Inside a drone's closed motor pod, one part has to hold stator and shaft bearings and bring their load and heat to the pod's shelf. Heights are from the shelf's face.

1. Shelf: bore 90, three M3 at radius 48, at 0 and ±105 degrees from the side away from the arm. Toward the arm the shelf is cut away over about 120 degrees. The part drops in through a 102 bore.
2. Stator: bore 44, 18 high, from 7 up; its coils start at 4. Air gap to the rotor 0.5.
3. Two 6001 bearings, 12 x 28 x 8: one from -6 to 2 with a spring of 1.5 under it, one from 8 to 16, which takes 98 N upward.
4. The rotor's hub, 21 across, turns above the upper bearing. From 23.5 up it is 33 across.
5. Torque 4 N m; heat about 65 W.
6. Sockets below reach up to -10.8. On the arm's side a nut reaches to 45 from the axis, and the arm's wires come in through it, just under the shelf's face.
7. Four motor leads pass down at radius 33, between 38 and 78 degrees.
8. Yearly need: 720.

Heat and alignment matter more than strength, so I take 6061, which conducts better than 7075. It is turned from bar.

Bearing bore and pilot are cut in one chucking, so that the shaft stands centred and square in the pod. The stator's seat must run true to the same bore, because runout there eats into the 0.5 mm air gap. One 28 mm bore holds both bearings. Above it a 6 mm thick lip of 25 mm bore takes the thrust and clears the rotor's hub. Below, a groove takes a circlip that holds the spring.

The stator sits on a 44 mm pillar, against a 48 mm shoulder that keeps the coils 1 mm off the flange. The flange is 3 mm thick and 101.4 mm across, so its rim lies on the shelf and passes heat there. At 4 N m each screw takes only 4 / 0.048 / 3 = 28 N.

The mill cuts a flat 40.5 mm from the axis, which leaves 4.5 mm to the nut, and a curved window 13 mm wide for the leads.

The part in build123d (millimetres):

```python
"""Motor base. The shelf's face is at z = 31, and the arm comes from -x."""

import math
from functools import cache
from build123d import *

LEAD_IN = 0.5
CLEAR = {3: 3.4, 4: 4.5, 5: 5.5, 6: 6.6}
PILOT_R = 45
LUG_ANGLES = (0, 105, -105)
BASE_SCREW_R = 48
BASE_Z, BASE_T, BASE_R, BASE_FLAT, BASE_PILOT_H = 31, 3, 50.7, 41.5, 2.5
BASE_BOSS_R, BASE_BOTTOM, PILLAR_R, PILLAR_TOP, LIP_R = 17.5, 20.5, 22, 53, 12.5
WINDOW_R, WINDOW_W, WINDOW_ARC = 33, 13, (35, 85)  # for the motor's leads
BEARING_D = 28
BEARING_W = 8
LOWER_BEARING_Z = 25
UPPER_BEARING_Z = 39
WAVE_H, BORE_CLIP_T, BORE_CLIP_D = 1.5, 1.2, 29.4  # DIN 472
STACK_Z = 38
DOWN = (Align.CENTER, Align.CENTER, Align.MAX)


def polar(r, angle):
    return r * math.cos(math.radians(angle)), r * math.sin(math.radians(angle))


def section(points, plane=Plane.XZ):
    """A closed outline; a third number rounds that corner."""
    with BuildSketch(plane) as sketch:
        Polygon(*[p[:2] for p in points], align=None)
        for u, v, *radius in points:
            if radius:
                fillet(sketch.vertices().sort_by_distance((u, v, 0))[0], radius[0])
    return sketch.sketch


def arc_slots(r, width, arcs, z=0):
    with BuildSketch(Plane.XY.offset(z)) as sketch:
        for start, end in arcs:
            SlotArc(Edge.make_circle(r, start_angle=start, end_angle=end), width)
    return sketch.sketch


def drilled(d, depth):
    Cylinder(d / 2, depth, align=DOWN, mode=Mode.SUBTRACT)


def on_top(points, z):
    return Locations(*[Pos(x, y, z) for x, y in points])


BASE_HOLES = [polar(BASE_SCREW_R, a) for a in LUG_ANGLES]
LIP_Z = UPPER_BEARING_Z + BEARING_W
BORE_CLIP_Z = LOWER_BEARING_Z - WAVE_H - BORE_CLIP_T
BASE_PILOT_R, PILLAR_SEAT_R = PILOT_R - 0.02, PILLAR_R - 0.02
BASE_UPPER = [(LIP_R, PILLAR_TOP), (PILLAR_SEAT_R - LEAD_IN, PILLAR_TOP), (PILLAR_SEAT_R, PILLAR_TOP - LEAD_IN), (PILLAR_SEAT_R, STACK_Z), (PILLAR_R + 2, STACK_Z),
              (PILLAR_R + 2, BASE_Z + BASE_T, 1.5), (BASE_R, BASE_Z + BASE_T)]
BASE_LOWER = [(BASE_R, BASE_Z), (BASE_PILOT_R, BASE_Z), (BASE_PILOT_R, BASE_Z - BASE_PILOT_H + LEAD_IN), (BASE_PILOT_R - LEAD_IN, BASE_Z - BASE_PILOT_H), (BASE_FLAT, BASE_Z - BASE_PILOT_H),
              (BASE_FLAT, BASE_Z), (BASE_BOSS_R, BASE_Z), (BASE_BOSS_R, BASE_BOTTOM)]
HOUSING_R = BEARING_D / 2 + 0.01  # H7: the upper bearing is bonded in, the lower one slides on its spring
BASE_BORE = [(HOUSING_R + LEAD_IN, BASE_BOTTOM), (HOUSING_R, BASE_BOTTOM + LEAD_IN), (HOUSING_R, BORE_CLIP_Z), (BORE_CLIP_D / 2, BORE_CLIP_Z), (BORE_CLIP_D / 2, BORE_CLIP_Z + 1.3),
             (HOUSING_R, BORE_CLIP_Z + 1.3), (HOUSING_R, LIP_Z), (LIP_R, LIP_Z)]


@cache
def make_motor_base():
    with BuildPart() as base:
        revolve(section(BASE_UPPER + BASE_LOWER + BASE_BORE), Axis.Z)
        with Locations((1 - BASE_FLAT, 0, BASE_Z)):  # the flat clears the lock nut, and lets the wires in
            Box(20, 2 * BASE_R, 20, align=(Align.MAX, Align.CENTER, Align.CENTER), mode=Mode.SUBTRACT)
        extrude(arc_slots(WINDOW_R, WINDOW_W, [WINDOW_ARC], BASE_Z), BASE_T, dir=(0, 0, 1), mode=Mode.SUBTRACT)
        with on_top(BASE_HOLES, BASE_Z + BASE_T):
            drilled(CLEAR[3], BASE_T)
    return base.part


result = make_motor_base()
```
